- This disc closes a high vacuum valve. Datum: its contact plane with a flat seat, 83 mm inside and 106 mm outside; heights run away from the seat.
- An FKM O-ring, 85.32 x 3.53 mm, must stay on the disc when it lifts. It should be squeezed 20 to 25% when metal meets metal.
- A stainless bellows, 90 mm outside, 66 mm inside and 0.4 mm in wall, is laser welded on from outside. Its end cuff has an 87.6 mm bore, is 1 mm long and starts at 17.5 mm.
- An 18 mm steel stem on the axis starts at 4 mm, is welded on the air side and pulls with up to 5,320 N.
- Inside the bellows, a spring foot 56 mm across stands at 8 mm.
- The disc must pass a 99 mm opening.
- Vacuum lies outside the bellows, air inside. No gas may stay trapped on the vacuum side.
- Yearly need: 2,000.

One turned piece of 304 joins seat ring, bellows and stem, and welds to both steel neighbours.

- The disc is 97 mm across and 7 mm thick, so it clears the 99 mm opening by 1 mm a side.
- A dovetail 2.7 mm deep squeezes the 3.53 mm cord by 23.5%. Its rounded lips leave a 3.2 mm throat, which holds the ring.
- A milled notch vents the groove through both lips. At 2.1 mm deep it stops short of the floor, so the ring still seals there.
- The bellows sits on an 87.5 mm spigot against a 0.4 mm lip, as thick as its own wall, so both edges melt alike. The neck behind leaves 9 mm free above the disc.
- A 60 mm pocket takes the spring foot. The stem's socket is 4 mm deep; a 4 mm fillet weld round it has about 158 mm² of throat, so 5,320 N gives 34 MPa.
- Face and dovetail are turned after the stem is welded in, true to it.

The model, in FreeCAD:

```python
"""Poppet."""

from math import radians, sin, tan
import FreeCAD as App
import Part
from FreeCAD import Vector

EDGE = 0.5  # usual chamfer
BODY_L = 148
SEAT_Z = 16
REGISTER_DEEP = 9
LEDGE_Z = BODY_L - REGISTER_DEEP
BELLOWS_D, ROOT_D, FOLDS, FOLD_PITCH = 90, 66, 16, 6.5
BELLOWS_L = FOLDS * FOLD_PITCH
BELLOWS_PLY = 0.2
PLIES = 2
BELLOWS_WALL = PLIES * BELLOWS_PLY
CUFF_BORE = 87.6
CUFF_SPIGOT_L = 0.5
CUFF_STAND = 1.5
CUFF_SPIGOT_D = CUFF_BORE - 0.1
BELLOWS_Z = LEDGE_Z - CUFF_STAND - BELLOWS_L
POPPET_D, POPPET_T, POPPET_EDGE, POPPET_H = 97, 7, 1, BELLOWS_Z - SEAT_Z
POCKET_D, POCKET_Z, STEM_SOCKET = 60, 8, 4
SEAT_RING = (85.32, 3.53)  # bore x cord, AS568-237; about 1070 N press it to the metal stop
SEAL_CIRCLE = sum(SEAT_RING)
DOVETAIL_W, DOVETAIL_DEEP, DOVETAIL_ANGLE, DOVETAIL_LIP_R, DOVETAIL_ROOT_R = 5.95, 2.7, 60, 0.25, 0.5  # its throat of 3.2 holds the ring in
NOTCH_W, NOTCH_DEEP, NOTCH_IN = 2.381, 2.1, 41  # vents the dovetail through both lips, short of its floor
BUSH_BORE = 18


def half_section(*corners):
    """What a turned piece is revolved from: corners are (diameter, z)."""
    points = [Vector(d / 2, 0, z) for d, z in corners]
    return Part.Face(Part.makePolygon(points + points[:1]))


def rounded(before, corner, after, radius):
    """Start, middle and end of the arc that rounds a corner."""
    a = (before - corner).normalize()
    b = (after - corner).normalize()
    half = a.getAngle(b) / 2
    inward = (a + b).normalize()
    reach = radius / tan(half)
    return corner + a * reach, corner + inward * (radius / sin(half) - radius), corner + b * reach


def dovetail():
    """The half section of the seat O-ring's groove, with rounded lips and roots; it opens out under the poppet's face."""
    mouth = DOVETAIL_W - 2 * DOVETAIL_DEEP / tan(radians(DOVETAIL_ANGLE))
    flank = [(DOVETAIL_W, -1, 0), (DOVETAIL_W, 0, 0), (mouth, 0, DOVETAIL_LIP_R), (DOVETAIL_W, DOVETAIL_DEEP, DOVETAIL_ROOT_R)]
    corners = [(Vector((SEAL_CIRCLE + side * w) / 2, 0, z), r) for side in (1, -1) for w, z, r in flank[::side]]
    edges = []
    first = last = corners[0][0]
    for (before, _), (corner, radius), (after, _) in zip(corners, corners[1:], corners[2:] + corners[:1]):
        if radius:
            start, middle, end = rounded(before, corner, after, radius)
            edges.append(Part.makeLine(last, start))
            edges.append(Part.Arc(start, middle, end).toShape())
            last = end
        else:
            edges.append(Part.makeLine(last, corner))
            last = corner
    edges.append(Part.makeLine(last, first))
    return Part.Face(Part.Wire(edges))


def weld_lip(z, way):
    """Corners of the lip and spigot on which a cuff of the bellows sits at z; way is +1 or -1, toward the bellows."""
    back, tip = z - way * BELLOWS_WALL, z + way * CUFF_SPIGOT_L
    return [(CUFF_SPIGOT_D, z - way * CUFF_STAND), (CUFF_SPIGOT_D, back), (BELLOWS_D, back), (BELLOWS_D, z), (CUFF_SPIGOT_D, z), (CUFF_SPIGOT_D, tip)]


def notch():
    """The vent notch, round at its inner end and open at the poppet's rim."""
    r, out = NOTCH_W / 2, POPPET_D / 2 + NOTCH_W
    end = Part.Arc(Vector(-r, NOTCH_IN, 0), Vector(0, NOTCH_IN - r, 0), Vector(r, NOTCH_IN, 0)).toShape()
    sides = Part.makePolygon([Vector(r, NOTCH_IN, 0), Vector(r, out, 0), Vector(-r, out, 0), Vector(-r, NOTCH_IN, 0)])
    return Part.Face(Part.Wire([end] + sides.Edges)).extrude(Vector(0, 0, NOTCH_DEEP))


top = POPPET_H + CUFF_SPIGOT_L
axis = Vector(0, 0, 1)
poppet = half_section(
    (0, 0), (POPPET_D - 2 * EDGE, 0), (POPPET_D, EDGE),
    (POPPET_D, POPPET_T - POPPET_EDGE), (POPPET_D - 2 * POPPET_EDGE, POPPET_T),
    (ROOT_D, POPPET_T), (ROOT_D, POPPET_H - CUFF_STAND),
    *weld_lip(POPPET_H, 1),
    (POCKET_D + 2 * EDGE, top), (POCKET_D, top - EDGE), (POCKET_D, POCKET_Z),
    (BUSH_BORE, POCKET_Z), (BUSH_BORE, POCKET_Z - STEM_SOCKET), (0, POCKET_Z - STEM_SOCKET),
).revolve(Vector(0, 0, 0), axis, 360)
poppet = poppet.cut(dovetail().revolve(Vector(0, 0, 0), axis, 360))
poppet = poppet.cut(notch())

result = poppet.removeSplitter()
Part.show(result)
```
